Each end of a toy robot's bumper is finished by a round end piece that takes knocks from furniture legs between the tracks.

- It sits on a cross axle, 4.75 mm over the tips with 1.85 mm arms, which stands 15.95 mm out of the bumper panel's end face. The axle must not show beyond it.
- It is held by that axle alone, and goes on by hand with under 60 N.
- Above it a beam lies 12 mm from the axle's centre. The track frame stands 24 mm out from the panel.
- A collision puts up to 6 N on it, anywhere along its length.
- It should look like a piece of machinery from the side and from its outer end. The end toward the panel is hidden.
- 100,000 a year.

A solid plug of this size would sink and cool slowly, so the hub is a shell round a central tube, open toward the panel where nobody sees it. ABS, injection moulded.

It is 18 mm across, which leaves 3 mm to the beam above, and 15.8 mm long. Set 0.2 mm off the panel, it ends just past the axle's tip. Two grooves down to 13.4 mm give the side its ribbed look. The hollow steps in behind them, which keeps about 1.3 mm of wall at the groove floors. Ten shallow spokes, 0.8 mm high, mark the outer end.

The mould halves part along the axis to form the grooves. One slide forms the spoked face and another the hollow.

The axle hole runs right through and tapers open from its middle. It grips only over the central 5 mm or so, which keeps the push low although the hole is long.

The part in CadQuery (millimetres):

```python
"""Hub. The bumper's ribbed end: the open side lies at z = 0."""

from math import radians, tan
import cadquery as cq

PITCH = 8
WIDE = 7.4
AXLE = 4.75
AXLE_ARM = 1.85
AXLE_GRIP = 0.06  # interference of a drafted axle hole on two opposite tips of the axle
AXLE_PLAY = 0.08  # over the arms' flanks and the other two tips, so that the hole can spring oval
LEAD_IN = 0.4
DRAFT = 0.7
RIB = 1.1
HUB = (18, 15.8)
HUB_GROOVES = [(6.2, 8.2), (10.6, 13.2)]
HUB_GROOVE_D = 13.4
HUB_SPOKES = 10


def turned(points):
    """A solid of revolution about z from (radius, z) points."""
    return cq.Workplane("XZ").polyline(points).close().revolve(360, (0, 0, 0), (0, 1, 0))


def cross_hole(thick):
    """An axle hole along z, drafted from its middle."""
    h = thick / 2 + 0.1
    flare = h * tan(radians(DRAFT))
    half = (AXLE_ARM + AXLE_PLAY) / 2
    flanks = [(-half - flare, -h), (half + flare, -h), (half, 0), (half + flare, h), (-half - flare, h), (-half, 0)]

    def arm(d, plane):
        tips = turned([(0, -h), (d / 2 + flare, -h), (d / 2, 0), (d / 2 + flare, h), (0, h)])
        slab = cq.Workplane(plane).polyline(flanks).close().extrude(PITCH, both=True)
        # the seam of the turned body is kept between the arms
        return tips.rotate((0, 0, 0), (0, 0, 1), 45).intersect(slab)

    return arm(AXLE - AXLE_GRIP, "YZ").union(arm(AXLE + AXLE_PLAY, "XZ"))


r, long, floor = HUB[0] / 2, HUB[1], HUB_GROOVE_D / 2
ribs = [p for a, b in HUB_GROOVES for p in ((r, a - 0.3), (r - 0.3, a), (floor, a + 0.1), (floor, b - 0.1), (r - 0.3, b), (r, b + 0.3))]

# the pockets between the spokes narrow towards their floor
deep = 0.8
slope = deep * tan(radians(DRAFT))
pockets = turned([(WIDE / 2, long), (WIDE / 2 + slope, long - deep), (r - 1.2 - slope, long - deep), (r - 1.2, long)])
spoke = (
    cq.Workplane("YZ")
    .polyline([(-RIB / 2, long), (-RIB / 2 - slope, long - deep), (RIB / 2 + slope, long - deep), (RIB / 2, long)])
    .close()
    .extrude(1.5 * r, both=True)
)
for i in range(HUB_SPOKES // 2):
    pockets = pockets.cut(spoke.rotate((0, 0, 0), (0, 0, 1), i * 360 / (HUB_SPOKES // 2)))

hub = (
    turned([(0, 0), (3.45, 0), (3.6, long - 2.6), (floor - 1.4, long - 2.6), (floor - 1.3, 4.8), (r - 1.4, 4.8), (r - 1.3, 0), (r - 0.1, 0), *ribs, (r, long - LEAD_IN), (r - LEAD_IN, long), (0, long)])
    .cut(pockets)
    .cut(cross_hole(long).translate((0, 0, long / 2)))
)

result = hub
```
